This part holds the motor of a robot joint, and is clamped between the joint's gear and the link's housing. Datum: the axis, and the front face at z = 0.

- In front: a bearing plate, 110 mm across, with a spigot 86.03 mm wide and 3 mm long.
- Stator: 85 mm across, from z 8 to 21, bonded. Its windings reach 5.5 mm beyond each end.
- Rear rotor bearing: 42 × 7 mm, its back at z 39. A brake, 71 mm across, is fixed there by three M3 on a 65 mm circle.
- Three M3 board pillars on an 82 mm circle, also at z 39.
- Housing: a ledge with a 92 mm bore bears at z 7. Twelve M4 on a 102 mm circle pass from it into the gear. A 3 mm dowel on the same circle, at 150° from the housing's side port (+x), sets the casing's angle: it is pressed into the casing and stands 3 mm into the ledge.
- The motor's plug, 11.9 × 5.2 mm, must get out at the back.
- Load: 194 N m peak through the clamped faces; the motor's heat must reach the ledge.
- 800 a year.

Everything that matters here is round and shares one axis, so I turn the casing from 6061-T6 bar, then drill, ream and tap it, and mill the slot for the plug. The alloy also carries the stator's heat to the ledge.

The front is a 110 mm flange, 7 mm thick, which lies in the screw stack. Twelve M4 at 3 kN hold 12 × 3000 × 0.15 × 0.051 = 275 N m by friction, above the 194. Four M3 threads between them tie the drive together before it has a housing.

Behind the flange the shell is 91.92 mm across and slips into the 92 mm bore. The stator's bore is 85.06 mm, which leaves room for adhesive and a 3.4 mm wall. A step to 83 mm stops the stator at z 21.

The back wall is 10 mm thick, for the 7 mm threads and the bearing. The bearing's seat is 7.05 mm deep, so the brake shuts it in without squeezing it. A 15 × 6.5 mm slot passes the plug.

The model, in CadQuery:

```python
"""Large motor casing. Here z counts from the drive's output face, so the casing's front face lies at z = 52."""

import math
import cadquery as cq

LEAD_IN = 0.5
SLIP = 0.08  # comes off a pilot
BOND = 0.06
PITCH = {3: 0.5}  # ISO 261
CLEAR = {4: 4.5}  # ISO 273
DOWEL_D = 3
PILLAR_START, BRAKE_START, TIE_START = 60, 0, 0  # angles from +x, where the housing has its side port
MOTOR_LEAD_ANGLE = 135
LEAD_SLOT = (15, 6.5)
BRIM, BEARING_W, BEARING_PLAY, BACK_WALL = 3, 7, 0.05, 10

# J1 and J3: size 25 hat gear, 85 x 13 motor, 6806 and 6704 bearings
screw, count = 4, 12
flange, teeth, ring = 12, 10, 21
gear_d, gear_pcd = 110, 102
plate, lug, case_d, motor_d, stack, coil = 6, 7, 92, 85, 13, 5.5
bearing_d = 42
brake_pcd, pillar_pcd = 65, 82
lead_r = 39.5
PILOT_L = 3

# stations along the axis from the output face back
z_case = flange + teeth + ring + BRIM + plate
z_seat = z_case + lug
z_stack = z_case + coil + 2.5
z_wall = z_stack + stack + coil + 2.5
z_back = z_wall + BACK_WALL
start = 180 / count
dowel_angle = 180 - 2 * start


def polar(r, angle):
    return r * math.cos(math.radians(angle)), r * math.sin(math.radians(angle))


def outline(*corners):
    """Half section of a round piece; a corner is (diameter, z) or (diameter, z, chamfer)."""
    spots, points = [cq.Vector(c[0] / 2, c[1]) for c in corners], []
    for k, corner in enumerate(corners):
        sides = (spots[k - 1], spots[(k + 1) % len(spots)])
        points += [spots[k] + (p - spots[k]).normalized() * corner[2] for p in sides] if len(corner) > 2 else [spots[k]]
    return cq.Workplane("XZ").polyline([(p.x, p.y) for p in points]).close()


stack_end, floor, pilot = z_stack + stack, z_back - BEARING_W - BEARING_PLAY, z_case + PILOT_L + 0.5
casing = outline(
    (motor_d + 1, z_case, 0.3), (gear_d, z_case, 0.3), (gear_d, z_seat, 0.3), (case_d - SLIP, z_seat),
    (case_d - SLIP, z_back, 1), (bearing_d, z_back, LEAD_IN), (bearing_d, floor), (bearing_d - 4, floor),
    (bearing_d - 4, z_wall, 0.3), (motor_d - 2, z_wall), (motor_d - 2, stack_end), (motor_d + BOND, stack_end),
    (motor_d + BOND, pilot + 1), (motor_d + 1, pilot),
).revolve(360, (0, 0), (0, 1))

# Gear screws, tie screws and dowel through the lug
front = cq.Workplane("XY", origin=(0, 0, z_case))
casing = (
    casing
    .cut(front.polarArray(gear_pcd / 2, start, 360, count).circle(CLEAR[screw] / 2).extrude(lug))
    .cut(front.polarArray(gear_pcd / 2, TIE_START, 360, 4).circle(3 / 2).extrude(lug))
    .cut(front.moveTo(*polar(gear_pcd / 2, dowel_angle)).circle(DOWEL_D / 2).extrude(lug))
)

# Blind M3 threads for the brake and the pillars, each with its tap drill
back = cq.Workplane("XY", origin=(0, 0, z_back))
for pcd, angle in ((brake_pcd, BRAKE_START), (pillar_pcd, PILLAR_START)):
    spots = back.polarArray(pcd / 2, angle, 360, 3)
    casing = (
        casing
        .cut(spots.circle(3 / 2).extrude(-7))
        .cut(spots.circle((3 - PITCH[3]) / 2).extrude(-(7 + 2 * PITCH[3])))
    )

# Slot for the motor leads
lead_plane = cq.Plane(
    origin=(*polar(lead_r - 1, MOTOR_LEAD_ANGLE), z_back),
    xDir=(*polar(1, MOTOR_LEAD_ANGLE - 90), 0),
    normal=(0, 0, 1),
)
casing = casing.cut(cq.Workplane(lead_plane).slot2D(*LEAD_SLOT).extrude(-(BACK_WALL + 2)))

result = casing
```
